A jack's lifting screw must not run out of its nut. Design the piece on its lower end that prevents this.

Work downward from the screw's bottom shoulder. Below it is an M12x1.75 stud, 11.5 mm long, whose first 2.5 mm is relieved to 9.5 mm and whose last 1.1 mm is chamfered. At full lift your part meets a fixed steel ring with a 22 mm bore, level with that shoulder, and an overrun presses them together with 17.5 kN.

It travels inside a tube of 26 mm bore without touching. With the screw fully down, a plastic plug stands below: a cup 20.4 mm inside, its rim 5.5 mm and its floor 13.5 mm under the shoulder. The piece is fitted after the screw and must not work loose, yet has to come off for service. 1,500 a year.

An overrun needs both a broad face and enough thread, but the plug leaves only 5.5 mm at full width. So the collar is stepped. A flange 25 mm across and 4.5 mm thick clears the tube by 0.5 mm and the plug's rim by 1 mm. A 19 mm hub below it dips into the cup.

The flange overlaps the fixed ring from 22 to 25 mm: 17,500 / 111 mm² = 158 MPa. At 11.5 mm overall the collar covers the whole stud, of which 7.9 mm is full thread. With three quarters of that cylinder effective, shear is 17,500 / (0.75 × π × 12 × 7.9) = 78 MPa.

Free-cutting steel 11SMnPb30 suits these stresses and turns and taps easily. The stop face is left flat to its edge. An M3 cross hole in the hub takes a set screw, which locks the collar but carries no stop load.

The part in FreeCAD (millimetres):

```python
"""Stop collar. Heights count upward from the hub's lower end; the stop face, level with the screw's bottom shoulder, is at z = 11.5."""

import FreeCAD as App
import Part
from FreeCAD import Vector

EDGE = 0.5  # usual chamfer
STUD_M = 12
STOP_D, STOP_T = 25, 4.5  # the collar that keeps the screw from running out of the nut
STOP_HUB_D, STOP_L = 19, 11.5  # its hub is screwed onto the screw's lower stud and dips into the plug
GRUB_M = 3
GRUB_Z = (STOP_L - STOP_T) / 2


def turned(*profile):
    """A body of revolution about z, from (diameter, z) corners."""
    points = [Vector(d / 2, 0, z) for d, z in profile]
    face = Part.Face(Part.makePolygon(points + points[:1]))
    return face.revolve(Vector(0, 0, 0), Vector(0, 0, 1), 360)


collar = turned((STUD_M, 0), (STOP_HUB_D - 2 * EDGE, 0), (STOP_HUB_D, EDGE), (STOP_HUB_D, STOP_L - STOP_T), (STOP_D, STOP_L - STOP_T),
                (STOP_D, STOP_L), (STUD_M, STOP_L))
collar = collar.cut(Part.makeCylinder(GRUB_M / 2, STOP_D, Vector(0, 0, GRUB_Z), Vector(1, 0, 0)))

result = collar
Part.show(result)
```
